Needed: 40,000 hinge pins a year, four for each robotic mower. They carry the parallel links on which the cutting deck rises and falls.

Each pin passes through a cheek, a link 40 mm wide and a second cheek. All three are glass-filled plastic with 6.1 mm holes. Measured from the outer face of the first cheek, the outer face of the second is between 48.6 and 49.2 mm away, because the mouldings taper. The pin may turn in any of them. It goes in from one side, in a cramped tub, and must be removable for repair.

The worst load comes when the deck runs into a root: the link then pushes across the pin with 460 N, spread over its width. In normal use the links swing about 14 degrees each way, a few times a week. There is room for 6 mm beyond each cheek. The air is damp at times, and nobody will oil it.

Play here becomes tilt of the cutting deck, so the shank fills the holes as far as a hand fit allows: 6.0 mm in 6.1 mm.

If the 460 N is spread evenly over the link, the pin bends by 230 × (22.3 − 10) = 2,830 N mm. On 6 mm that is 133 MPa, below the 210 MPa proof stress of 304 stainless, which also needs no oil or coating in damp air.

One end has a head, 9 mm across and 2 mm high, and the other a 5 mm groove for an E-clip, which goes on from the side and comes off again. Head and clip are 49.8 mm apart. The widest cheeks measure 49.2 mm, so the clip always finds its groove, with 0.6 mm of end play. The 3 mm of pin beyond the groove's inner edge is chamfered to lead in.

At 40,000 a year heading the wire and rolling the groove beats turning.

CAD program (CadQuery, mm):

```python
"""Link pin."""

import cadquery as cq

LINK_W = 40
PIN_D = 6
CHEEK = 4


def turned(profile):
    """A profile (radius, height), revolved about an upright axis."""
    return cq.Workplane("XZ").polyline(profile).close().revolve(360, (0, 0), (0, 1))


def groove(d, z, wide):
    return cq.Workplane("XY", origin=(0, 0, z)).circle(d).circle(d / 2).extrude(wide)


def clevis(d, grip):
    """A headed pin's profile; its origin is under the head, and an E-clip closes the grip."""
    return [(0, -2), (d * 0.75 - 0.4, -2), (d * 0.75, -1.6), (d * 0.75, 0), (d / 2, 0), (d / 2, grip + 2.4), (d / 2 - 0.6, grip + 3), (0, grip + 3)]


PIN_GRIP = LINK_W + 2 * CHEEK + 1.8

pin = turned(clevis(PIN_D, PIN_GRIP)).cut(groove(5, PIN_GRIP, 0.75))

result = pin
```
